Please design the bearing housing for a short gear shaft in a robot's wrist. All distances run along the shaft from the wrist's middle plane.

The shaft has two ball bearings, 17 × 35 × 10, at 41 to 51 and 95 to 105, already pressed onto it. They must go into your part as one unit and stay there. A bevel gear's collar, 24 across, ends at 40. A spur gear starts at 106 with a 24 mm hub; its teeth, 64 across, start at 114.

Your part goes into an aluminium body from the outside: bore 54 H7, open from 10 to a face at 98, then a recess 78 across up to 110. The face has four M5 threads on a 65 circle.

At peak the bevel gear pushes sideways with 700 N at 21 and along the shaft with 180 N; the spur gear pushes with 490 N at 121. The shaft runs at 1,770 rpm in grease. 200 a year.

The part has to hold two bearings in line and come out with its shaft, so it is one turned sleeve in C45. Both bearings share a single bore of 35.015 mm, cut in one pass. It is a sliding fit, because the bearings are already tight on the shaft and a press would go through their balls.

A lip with a 30 mm hole stops the inner bearing and clears the 24 mm gear collar. A circlip in a groove at 105 stops the outer one. Between them is 0.4 mm of end play, 0.3 at the lip and 0.1 in the circlip's groove, so heat cannot jam the pair.

The body is 53.97 mm across from 38 to 98, which supports the inner bearing, where the load is highest: 700 × 79 / 54 ≈ 1,020 N from the bevel gear. A flange of 76 × 6 mm takes the four M5 screws. Beyond it the sleeve narrows to 46 mm, so the screw heads have room and stay below the spur gear's teeth.

The part in CadQuery (millimetres):

```python
"""Cartridge."""

import cadquery as cq

EDGE = 0.5
PLAY = 0.03
END_FLOAT = 0.3
CLEARANCE = {3: 3.4, 4: 4.5, 5: 5.5, 6: 6.6, 8: 9, 10: 11, 12: 13.5, 16: 17.5}

BEARING_OUTSIDE, BEARING_WIDTH = 35, 10
# Within H7: the outer ring slides in, so that no press goes through the balls.
SLIDING_SEAT = BEARING_OUTSIDE + 0.015
# An internal circlip, DIN 472, and its groove.
CLIP_GROOVE, CLIP_WIDTH = 37, 1.6
SHIM = 1
MITRE_BACK = 40
CARTRIDGE_D, CARTRIDGE_Y, CARTRIDGE_FLANGE, CARTRIDGE_CIRCLE = 54, (38, 110), (76, 6), 65
CARTRIDGE_SCREW = 5
CROSS_BEARING_Y = (MITRE_BACK + SHIM, 95)
YOKE_NEAR = 110
CLIP_Y = CROSS_BEARING_Y[1] + BEARING_WIDTH

d, thick = CARTRIDGE_FLANGE
CARTRIDGE_FLANGE_Y = YOKE_NEAR - thick - 6

# A cross shaft's two bearings slide into it, between a lip and a circlip. z = 0 is the wrist's middle plane.
start, end = CARTRIDGE_Y
flange_top = CARTRIDGE_FLANGE_Y + thick
lip_top = CROSS_BEARING_Y[0] - END_FLOAT
body_r = (CARTRIDGE_D - PLAY) / 2
flange_r = d / 2
neck_r = 46 / 2
seat_r = SLIDING_SEAT / 2
lip_r = (BEARING_OUTSIDE - 5) / 2

# outer corners are chamfered
body = (
    cq.Workplane("XZ")
    .polyline([
        (lip_r + EDGE, start),
        (body_r - EDGE, start),
        (body_r, start + EDGE),
        (body_r, CARTRIDGE_FLANGE_Y),
        (flange_r - EDGE, CARTRIDGE_FLANGE_Y),
        (flange_r, CARTRIDGE_FLANGE_Y + EDGE),
        (flange_r, flange_top - EDGE),
        (flange_r - EDGE, flange_top),
        (neck_r, flange_top),
        (neck_r, end - EDGE),
        (neck_r - EDGE, end),
        (seat_r + EDGE, end),
        (seat_r, end - EDGE),
        (seat_r, lip_top),
        (lip_r + EDGE, lip_top),
        (lip_r, lip_top - EDGE),
        (lip_r, start + EDGE),
    ])
    .close()
    .revolve(360, (0, 0), (0, 1))
)

clip_groove = cq.Workplane("XY", origin=(0, 0, CLIP_Y)).circle(CLIP_GROOVE / 2).extrude(CLIP_WIDTH)

# Clearance holes under the heads of screws.
screw_holes = (
    cq.Workplane("XY", origin=(0, 0, CARTRIDGE_FLANGE_Y - 1))
    .polarArray(CARTRIDGE_CIRCLE / 2, 45, 360, 4)
    .circle(CLEARANCE[CARTRIDGE_SCREW] / 2)
    .extrude(thick + 2)
)

result = body.cut(clip_groove).cut(screw_holes)
```
